Operators need a white marker on the front of a robot's pedestal to show where the base axis has its zero. It sits on a flat, vertical, painted iron face, the edge of a plate 13 mm high. One M5 thread, 7 mm deep, is ready there, 6 mm below the plate's top. The marker should be seen from a few metres, and sleeves or cables brushing past shouldn't catch on it. It may overhang the plate's edges by a few millimetres. There is no load beyond knocks, the place is dry and indoors, and 300 are needed a year.

White acetal is coloured right through, so a scratch doesn't spoil the marker and it needs no paint. A disc turned from bar takes one short cycle; at 300 a year a mould isn't worth making.

I make it Ø18, larger than the plate is high, so that it reads from a distance. It overhangs by 3 mm above and 2 mm below. It is 4 mm thick, which is just enough to sink an M5 countersunk head flush and keep 1.15 mm of straight bore under the cone. A 10 mm screw then has 6 mm in the iron, short of the thread's end. With the head flush and the front edge chamfered 0.5 mm, nothing catches.

CAD program (FreeCAD, mm):

```python
"""Zero button."""

import FreeCAD as App
import Part
from FreeCAD import Vector

CLEAR = {3: 3.4, 4: 4.5, 5: 5.5, 6: 6.6, 8: 9, 10: 11, 16: 18}

BUTTON_D = 18
BUTTON_T = 4

button = Part.makeCylinder(BUTTON_D / 2, BUTTON_T)
rim = [e for e in button.Edges if abs(e.CenterOfMass.z - BUTTON_T) < 1e-6]
button = button.makeChamfer(0.5, rim)

hole = Part.makeCylinder(CLEAR[5] / 2, BUTTON_T)
sink_depth = 5.6 - CLEAR[5] / 2
sink = Part.makeCone(CLEAR[5] / 2, 5.6, sink_depth, Vector(0, 0, BUTTON_T - sink_depth))

result = button.cut(hole).cut(sink).removeSplitter()
Part.show(result)
```
